As a hoist's drum turns, the point where the rope leaves it moves along the drum, and a sliding guide has to follow. This is the half that the drum drives. The drum is 189 mm across, with a right-hand groove of 2.7 mm radius and 6 mm pitch on a 95 mm pitch radius. The grooves on this half's side of the rope are empty, and when the rope is fully up the drum's end is 29 mm from it. The other half meets this one beside the rope, which needs a 6 mm gap. Seen along the drum's axis, with the rope leaving downward at (95, 0), the guide slides on 9.525 mm rods at (113, −6) and (107, −50), and an M8 bolt at (111, −28) joins the halves. It travels 33 mm. A rope dragged sideways pushes it along the axis with up to 265 N, briefly. Dry running, 500 a year.

The drum's own groove can act as the feed screw, so this half is a shoe with ribs that engage the empty turns. Acetal slides dry on aluminium and on steel rods.

The shoe is 24 mm long and starts 3 mm from the rope's middle, half the gap. Four ribs fit in that length. Each has a 2.6 mm radius in the 2.7 mm groove, and its tip stays 0.5 mm off the groove's bottom, so only the flanks work. The valleys clear the drum's ridges by 0.5 mm.

The ribs follow the drum for about 49 mm. Even if only 0.7 mm of their height bears, 265 N gives 265 / (4 × 49 × 0.7) = 1.9 MPa, acceptable for short pulls.

The rod bores are 9.6 mm. The body is milled from plate, and the ribs are thread milled with a slitting cutter so that they follow the helix.

The part in CadQuery (millimetres):

```python
"""Guide follower. A shoe with four ribs, 50 long, in the empty grooves: the 265 N of a rope that tows the crane at 19 degrees press them with 2 MPa."""

import cadquery as cq

CLEAR = {3: 3.4, 4: 4.5, 5: 5.5, 6: 6.6, 8: 9, 10: 11, 12: 13}
ROPE_X = 95
GROOVE_PITCH = 6
GUIDE_Y = (-13, 27)
GUIDE_SLOT = 6
GUIDE_BOLT = (111, -28)
GUIDE_RODS = [(113, -6), (107, -50)]
GUIDE_BORE = 9.6
GUIDE_BACK = [(122, 8), (122, -40), (116, -62), (84, -62)]
SHOE_OUTLINE = [(84, 8), *GUIDE_BACK]
RIB_R, RIB_TIP_R, RIB_GAP, RIB_ARC = 2.6, 92.8, 1.6, (-10, 35)


def shoe_blank():
    """The halves meet beside the rope."""
    width = GUIDE_Y[1] - GUIDE_SLOT / 2
    return (
        cq.Workplane("XZ", origin=(0, GUIDE_Y[1], 0))
        .polyline(SHOE_OUTLINE)
        .close()
        .extrude(width)
        .edges("|Y")
        .edges("not <X")
        .fillet(4)
        .edges("|Y")
        .edges("<X")
        .edges("<Z")
        .fillet(2)
        .pushPoints(GUIDE_RODS)
        .circle(GUIDE_BORE / 2)
        .cutBlind(width)
        .pushPoints([GUIDE_BOLT])
        .circle(CLEAR[8] / 2)
        .cutBlind(width)
        .pushPoints([(0, 0)])
        .circle(RIB_TIP_R)
        .cutBlind(width)
    )


first, last = RIB_ARC
depth = RIB_R - 0.1
profile = (
    cq.Sketch()
    .push([(ROPE_X - depth / 2, 0)])
    .rect(depth, GROOVE_PITCH - 1)
    .reset()
    .push([(ROPE_X, -GROOVE_PITCH / 2), (ROPE_X, GROOVE_PITCH / 2)])
    .circle(RIB_R, mode="s")
    .reset()
    .push([(ROPE_X - depth / 2, 0)])
    .rect(depth, RIB_GAP)
    .reset()
    .clean()
)
helix = cq.Wire.makeHelix(GROOVE_PITCH, GROOVE_PITCH * (last - first) / 360, ROPE_X)
valley = (
    cq.Workplane("XZ")
    .placeSketch(profile)
    .sweep(helix, isFrenet=True)
    .rotate((0, 0, 0), (0, 0, 1), first)
    .rotate((0, 0, 0), (1, 0, 0), -90)
)

shoe = shoe_blank()
for y in range(GROOVE_PITCH // 2, GUIDE_Y[1] + 1, GROOVE_PITCH):
    shoe = shoe.cut(valley.translate((0, y + GROOVE_PITCH * first / 360, 0)))

result = shoe
```
